This part joins a robot joint's reducer to the next link and passes 433 N m, as torque or as tilting moment; 600 are needed a year. Heights count from the end face of the link's collar toward the reducer: the collar's 135 mm bore is 22.5 mm deep, with sixteen radial M5 screws and, at 90°, the notch for a 3 mm dowel at −7 mm, and, in half of the collars, one M3 screw at 0° and −17.5 mm. The reducer's ring, 110 mm across with twelve M5 threads on a 100 mm circle, seats at 1.5 mm; a 42 × 7 mm bearing ends there too, on a 2 mm wave washer, above a 37 mm shaft seal and a cable tube with a 37 mm pilot and three M3 screws on a 47 mm circle at −13.5 mm. Over the bearing, the heads of the wave generator's screws turn from 2 mm upward, within a 49 mm circle. The housing, bored 142 mm, turns round this part from 0.5 mm upward, and that gap must keep out dust and splashes.

All the joint's torque crosses threads in this piece, and service opens them again, so I use 7075. It is turned from both sides, then drilled and tapped.

A 134.96 mm spigot, 22 mm long, fills the collar. Under torque, the sixteen M5 screws each carry 433 / 0.0675 / 16 = 400 N, and the twelve into the reducer 433 / 0.05 / 12 = 720 N; a tilting moment puts twice that on the most loaded screw. Those twelve heads sink into counterbores, with 7 mm of metal under them.

The middle is a thick web with the bearing pocket. One 37 mm bore below it takes both the shaft seal and the tube's pilot, so they share a centre. Beyond the web the spigot is hollowed to 114 mm to save weight.

The 141 mm rim runs inside the housing. Its groove, 2.1 mm wide and 2 mm deep, holds a sliding seal ring on an O-ring.

The model, in CadQuery:

```python
"""Output flange 32. z points toward the reducer; the end face of the link's collar, from which the brief counts, is at z = -86.5."""

import cadquery as cq

GAP = 0.5  # running gap between a housing and the next collar
SLIP = 0.04  # play of a spigot or pilot
RING_PLAY = 0.02
LEAD, BREAK = 0.5, 0.3  # lead-in chamfer, broken edge
PITCH = {3: 0.5, 5: 0.8}
CLEAR = {5: 5.5}
COUNTERBORE = {5: 10}
SINK = 0.25
DOWEL = 3
DOWEL_IN = 3
CLOCK_SCREW = 3
HEAD_RELIEF = 1

# coupling
outer, band, skin, bore, hollow = 151, 14, 2, 135, 114
screw, length, count, row, key = 5, 16, 16, 6.5, 90
collar_d, collar, spigot_d = outer - 2 * skin, band - GAP, bore - SLIP

# bearing, cable tube
front = (30, 42, 7)
wave = (35, 41.6, 0.5, 2)
head_room, web, tube_pilot = 52, 6, 37
tube_flange = (53, 2.5)
tube_circle, tube_screw = 47, (3, 6)

# joint
end, port, clock, out_spigot, flange_web = 86, 96, 92, 22, 7
gear, spline = 142, 110
spline_circle, spline_count, gear_screw = 100, 12, 5

# slide; heights are above the housing's end
slide_low, slide_width, slide_top, slide_depth = 0.7, 2.1, 3.5, 2.5

# heights of the stack
z_stop = -end - GAP
z_nose = z_stop - out_spigot
z_spline = -end + 1
z_front = z_spline - front[2]
z_floor = z_front - wave[3]
z_web = z_floor - web
z_coupling = z_stop - collar  # the root of the collar


def thread_depth(d, screw_in):
    return screw_in + 2 * PITCH[d]


def radial_hole(angle, z, d, depth):
    """A hole from the coupling's bore toward the axis."""
    return (
        cq.Workplane("YZ", origin=(bore / 2, 0, z))
        .circle(d / 2)
        .extrude(-depth)
        .rotate((0, 0, 0), (0, 0, 1), angle)
    )


spigot, land, root = spigot_d / 2, gear / 2 - GAP, gear / 2 - slide_depth
pocket, pilot = (front[1] + RING_PLAY) / 2, tube_pilot / 2
low, high, top = slide_low - end, slide_low + slide_width - end, slide_top - end
relief = z_spline - HEAD_RELIEF  # the wave generator's screw heads turn just above the relief
corner = 2

flange = (
    cq.Workplane("XZ")
    .moveTo(spigot - LEAD, z_nose)
    .lineTo(spigot, z_nose + LEAD)
    .lineTo(spigot, z_stop)
    .lineTo(land, z_stop)
    .lineTo(land, low)
    .lineTo(root, low)
    .lineTo(root, high)
    .lineTo(land, high)
    .lineTo(land, top - BREAK)
    .lineTo(land - BREAK, top)
    .lineTo(spline / 2 + LEAD, top)
    .lineTo(spline / 2, top - LEAD)
    .lineTo(spline / 2, z_spline)
    .lineTo(head_room / 2, z_spline)
    .lineTo(head_room / 2, relief)
    .lineTo(pocket + BREAK, relief)
    .lineTo(pocket, relief - BREAK)
    .lineTo(pocket, z_floor)
    # one bore takes the nose seal and the cable tube's pilot
    .lineTo(pilot + BREAK, z_floor)
    .lineTo(pilot, z_floor - BREAK)
    .lineTo(pilot, z_web + BREAK)
    .lineTo(pilot + BREAK, z_web)
    .lineTo(hollow / 2 - corner, z_web)
    .tangentArcPoint((corner, -corner))
    .lineTo(hollow / 2, z_nose + LEAD)
    .lineTo(hollow / 2 + LEAD, z_nose)
    .close()
    .revolve(360, (0, 0, 0), (0, 1, 0))
)

# spline screws
spline_screws = cq.Workplane("XY", origin=(0, 0, z_nose)).polarArray(spline_circle / 2, 0, 360, spline_count)
flange = flange.cut(spline_screws.circle(CLEAR[gear_screw] / 2).extrude(z_spline - z_nose))
flange = flange.cut(spline_screws.circle(COUNTERBORE[gear_screw] / 2).extrude(z_spline - flange_web - z_nose))

# threads in the spigot
spigot_thread = thread_depth(screw, length + 2 * SINK - (collar_d - bore) / 2)
for n in range(count):
    flange = flange.cut(radial_hole((n + 0.5) * 360 / count, z_coupling + row, screw, spigot_thread))
flange = flange.cut(radial_hole(0, z_coupling + clock - port, CLOCK_SCREW, 9))

# threads for the cable tube
flange = flange.cut(
    cq.Workplane("XY", origin=(0, 0, z_web))
    .polarArray(tube_circle / 2, 60, 360, 3)
    .circle(tube_screw[0] / 2)
    .extrude(thread_depth(tube_screw[0], tube_screw[1] - tube_flange[1]))
)

# dowel
flange = flange.cut(radial_hole(key, z_coupling + row, DOWEL, DOWEL_IN))

result = flange
```
